Between an incubator's insulated chamber and the machinery bay below it lies one sheet part, the bay roof. Its upper face is the floor of the mould when the chamber's foam is poured. Coordinates: x from the middle, y back from the cabinet's front, z from the floor.

- **Above:** foam on the face at z = 363. The chamber's rear wall has a flange that lies on the roof from y = 520 to 540.
- **Sides:** the outer walls' inner faces are at x = ±329.
- **Front:** the grille panel's inner face is at y = 1, and its side flanges reach back to y = 20. A hinge plate stands behind it at x = 268 to 326, y = 1 to 7, and its top edge meets the roof's underside.
- **Drain:** a soft sleeve, 20 mm in diameter, passes at x = -220, y = 425. Foam must not leak past it.
- **Below:** keep above z = 340.
- **Load:** 46 kg of samples, 150 N on each of three shelves, spread by the foam over 530 × 460 mm.

Yearly need: 1000.

The samples' 450 N, spread over 530 × 460 mm, is about 1.8 kPa, and the bonded foam stiffens the sheet. So 1 mm DC01 is enough, laser cut, with three bends, and powder coated after welding. While the foam rises it can press with 10 kPa or more, and doesn't stiffen the sheet yet. The roof would bulge, so a board, cut out round the drain, must be propped under it until the foam has set.

Flanges of 20 mm turn down at both sides and the front. They give weld faces against the outer walls and the grille panel, and end at z = 343, above the machinery.

The front flange runs only from x = -255 to 255. If it went on to the right it would hit the hinge plate, which it now clears by 13 mm. The side flanges start at y = 21, just behind those of the grille panel. Beyond the ends of the front flange, the roof stops 2 mm short of the grille panel and 1 mm short of its side flanges. Foam would leak there, so 25 mm aluminium tape shuts these gaps from above, half on the roof and half up the walls. At each corner one strip runs along the front from x = ±245, and one along the side to y = 40, past the start of the side flange. Over the 2 mm gap, foam at 10 kPa puts only 0.02 N on each millimetre of tape, and it presses the rest against the sheet. The tape goes on after powder coating, whose oven would spoil it, and before the chamber is put in and hides the corners.

The rear edge stays flat. The chamber's rear wall is welded on its last 20 mm and stiffens it there.

The drain hole is 19 mm for a 20 mm sleeve. The sheet bites into the soft wall all round, so the rising foam can't escape.

The model, in OpenSCAD, of the sheet alone:

```openscad
// Bay roof.

$fn = 96;

W = 660;
T = 1;
LIP = 20;
IN = W / 2 - T;
// the foamed case
MID_Z = 778;
CASE_H = 830;
BULK_Y = 520;
ROOF_Z = MID_Z - CASE_H / 2;
DRAIN_SLEEVE_D = 20;
SLEEVE_GRIP = 1;
DRAIN = [-220, 425];

module block(xs, ys, zs) {
    translate([xs[0], ys[0], zs[0]])
        cube([xs[1] - xs[0], ys[1] - ys[0], zs[1] - zs[0]]);
}

module drill(point, d, reach = 6) {
    translate([point[0], point[1], ROOF_Z])
        cylinder(d = d, h = 2 * reach, center = true);
}

function arc(centre, r, start, end, steps = $fn / 4) =
    [for (i = [0 : steps])
        let (a = start + (end - start) * i / steps)
            centre + r * [cos(a), sin(a)]];

// Section of bent sheet: a lip up the outside at edge, then the roof as far as end.
module folded(edge, end, t = T) {
    bend = [edge + 2 * t, ROOF_Z - 2 * t];
    polygon(concat(
        [[edge, ROOF_Z - LIP]],
        arc(bend, 2 * t, 180, 90),
        [[end, ROOF_Z], [end, ROOF_Z - t]],
        arc(bend, t, 90, 180),
        [[edge + t, ROOF_Z - LIP]]
    ));
}

difference() {
    union() {
        // roof with its side lips
        translate([0, BULK_Y + LIP, 0])
            rotate([90, 0, 0])
                linear_extrude(BULK_Y - T)
                    for (m = [0, 1])
                        mirror([m, 0])
                            folded(-IN, IN / 2);

        // front lip
        translate([-255, 0, 0])
            rotate([90, 0, 90])
                linear_extrude(2 * 255)
                    folded(T, BULK_Y);

        // front corners; tape shuts the gaps round them before the foam is poured
        block([2 * T - IN, IN - 2 * T], [3 * T, BULK_Y], [ROOF_Z - T, ROOF_Z]);
    }
    drill(DRAIN, DRAIN_SLEEVE_D - SLEEVE_GRIP);
}
```
